We want a four-inch propeller for a racing drone, turning clockwise seen from above. The motor runs 25,500 rpm unloaded. At 20,500 rpm the propeller should give about 3.3 N for 0.042 N m.

It sits on a flat face 10 mm across, on a 5 mm threaded shaft that stands 13.7 mm above that face. A nut with an 11 mm flange and 7 mm height clamps it from above, and should end level with the shaft. The next propeller's axis is 141 mm away.

It will hit grass, gates and the ground, and should bend before it breaks. Two go on each craft, 4,000 a year, and pilots buy more as spares.

Polycarbonate is tough enough to bend in a crash, and 4,000 a year pay for a mould. Plastic enters on the axis, so the three blades fill alike. The 5.1 mm bore is drilled afterwards.

Three blades give the small disc, about 102 mm across, enough area. The chord is 17 mm at its widest. At 37 mm radius the blade stands at 23.5 degrees, a pitch of 2π x 37 x tan 23.5° = 101 mm. Thickness falls from 2.4 mm at the root to 1.1 mm at the tip, kept up there so that the mould fills. Fillets of 0.5 mm ease the roots.

The hub is 6.7 mm high, which brings the 7 mm nut level with the shaft's end, and 13 mm wide, to carry the flange. Six pockets, 1.8 mm across and 4.5 mm deep, thin the hub so that it sinks less on cooling.

The model, in CadQuery:

```python
"""Propeller CW."""

import math
import cadquery as cq

SIDES = (1, -1)
EDGE = 0.3  # lead-in chamfers
PROP_HUB_D, PROP_HUB_H, PROP_BORE, DRAFT = 13, 6.7, 5.1, 0.6
LEAN = math.tan(math.radians(DRAFT))
PROP_POCKET = (1.8, 4.5, 4.5)  # diameter, radius, depth
BLADE = [  # station; leading edge y, z; trailing edge y, z; thickness; camber
    (4.5, 3.9, 5.5, -3.5, 1.3, 2.4, 0.2),
    (9, 6.1, 7.0, -6.2, 0.8, 2.1, 0.5),
    (14, 7.4, 8.5, -7.4, 0.6, 1.8, 0.7),
    (21, 7.6, 9.0, -7.6, 1.0, 1.7, 0.8),
    (29, 7.1, 8.8, -7.3, 1.7, 1.6, 0.7),
    (37, 6.2, 8.2, -6.7, 2.6, 1.5, 0.6),
    (43, 5.2, 7.6, -6.2, 3.2, 1.5, 0.5),
    (46.5, 4.2, 7.2, -5.9, 3.5, 1.4, 0.4),
    (48.7, 2.4, 6.5, -5.9, 3.5, 1.4, 0.3),
    (50, -1.2, 5.1, -6.1, 3.4, 1.3, 0.1),
    (50.8, -4.6, 3.9, -6.3, 3.3, 1.1, 0),
]  # the outer sections are a little thick, so that they fill in the mould
AIRFOIL = [(0.07, 0.62), (0.25, 0.92), (0.5, 1), (0.73, 0.92), (0.89, 0.7), (0.97, 0.32)]  # shares of the chord and of the thickness; the trailing edge runs out to a radius of 0.1
CREST = 0.4  # where the camber is highest, as a share of the chord
ROOT_R = 0.5


def blade_line(row, hand):
    """Leading edge, crest and trailing edge of the blade's mean line at one station."""
    x, lead_y, lead_z, trail_y, trail_z, _, camber = row
    lead, trail = cq.Vector(x, hand * lead_y, lead_z), cq.Vector(x, hand * trail_y, trail_z)
    return lead, lead + (trail - lead) * CREST + cq.Vector(0, 0, camber), trail


def blade_section(row, hand):
    """The blade's airfoil at one station: one smooth curve from the round nose to the thin trailing edge and back."""
    lead, crest, trail = blade_line(row, hand)
    upright = cq.Vector(0, 0, (lead - trail).Length / abs(lead.y - trail.y) / 2)
    mean = cq.Edge.makeSpline([lead, crest, trail])
    upper, lower = [[mean.positionAt(along) + upright * (side * row[5] * part) for along, part in AIRFOIL] for side in SIDES]
    ring = [lead, *upper, trail, *lower[::-1]]
    return cq.Wire.assembleEdges([cq.Edge.makeSpline(ring, periodic=True, parameters=list(range(len(ring) + 1)))])


lean = PROP_HUB_H * LEAN
pocket, radius, deep = PROP_POCKET
blade = cq.Solid.makeLoft([blade_section(row, -1) for row in BLADE])
blades = cq.Workplane("XY").polarArray(0, 0, 360, 3).eachpoint(lambda loc: blade.moved(loc))

hub = cq.Solid.makeCone(PROP_HUB_D / 2, PROP_HUB_D / 2 - lean, PROP_HUB_H)
propeller = cq.Workplane(obj=hub).union(blades)

# blade roots: the curved edges that lie on the hub's side
propeller = (
    propeller.edges()
    .filter(lambda e: e.geomType() not in ("LINE", "CIRCLE") and math.hypot(e.Center().x, e.Center().y) < PROP_HUB_D / 2)
    .fillet(ROOT_R)
)

propeller = (
    propeller.faces("<Z")
    .workplane(origin=(0, 0, 0))
    .cskHole(PROP_BORE, PROP_BORE + 2 * EDGE, 90)
)

pin = cq.Solid.makeCone(pocket / 2, pocket / 2 - lean, deep)
pockets = cq.Workplane("XY").polarArray(radius, 30, 360, 6).eachpoint(lambda loc: pin.moved(loc))

result = propeller.cut(pockets)
```
